A robot's load plate turns on a slewing ring, and something has to go between the two. Take the turning axis and the top of the ring's outer race as datum.

The outer race's flat top runs from radius 230 to 258 mm. The fixed inner race, 460 mm in diameter, stands 8 mm higher. Eight M8 screws pass from the plate into the outer race on a 490 mm circle, at 22.5 degrees and every 45 after it, with a 10 mm dowel at 45 degrees. Eight more M8 screws from the plate end in your part, at radius 276 mm and ±30, ±45, ±125 and ±140 degrees.

A fixed screen stands 290 mm from the axis. A 12 mm inductive switch, at 0 degrees, radius 281 mm and 2 mm below the datum, must find one home position, in which the screws stand at the angles above. Load 1,000 kg, peak torque 480 Nm. Keep the plate low. 200 a year.

The plate has to clear an inner race that stands 8 mm proud, and every extra millimetre raises the load. A 10 mm ring gives 2 mm of clearance. It is laser-cut from S355 plate, which needs no machining on its faces.

The bore is 462 mm, 1 mm clear of the inner race all round. Outside, the ring goes to 574 mm, 3 mm inside the screen. That carries the plate 29 mm further out than the race does, and leaves 7 mm of metal outside the eight tapped M8 holes.

The race screws pass through 9 mm holes, and the reamed 10 mm hole takes the dowel, which fixes the plate's angle to the race.

The home mark is cut into the same piece: a notch 36 mm wide, three times the switch's diameter, that runs in to radius 263 mm. The switch sees steel everywhere else. Behind the notch 32 mm of ring remains.

The part in CadQuery (millimetres):

```python
"""Spacer ring."""

import math
import cadquery as cq


def sin(degrees):
    return math.sin(math.radians(degrees))


def cos(degrees):
    return math.cos(math.radians(degrees))


def polar(radius, angles, x=0, y=0):
    return [(x + radius * cos(a), y + radius * sin(a)) for a in angles]


SIDES = (-1, 1)  # right, left
CLEAR = {3: 3.4, 4: 4.5, 5: 5.5, 6: 6.6, 8: 9, 10: 11, 12: 13.5}  # clearance holes
RACE_SCREWS = polar(245, [22.5 + 45 * k for k in range(8)])
SPACER_SCREWS = polar(276, [s * a for a in (30, 45, 125, 140) for s in SIDES])
PLATE_DOWEL = polar(245, [45])
SPACER_D = 574
SWITCH_D = 12
RACE_D = 460
SPACER_T = 10
HOME_X = 281
HOME_NOTCH = 3 * SWITCH_D


ring = (
    cq.Workplane("XY")
    .circle(SPACER_D / 2)
    .circle((RACE_D + 2) / 2)
    .pushPoints(RACE_SCREWS)
    .circle(CLEAR[8] / 2)
    .pushPoints(SPACER_SCREWS)
    .circle(8 / 2)
    .pushPoints(PLATE_DOWEL)
    .circle(10 / 2)
    .extrude(SPACER_T)
)

# the home switch finds this notch
notch = (
    cq.Workplane("XY")
    .center(SPACER_D / 2, 0)
    .slot2D(2 * (SPACER_D / 2 - HOME_X) + HOME_NOTCH, HOME_NOTCH)
    .extrude(SPACER_T)
)

result = ring.cut(notch)
```
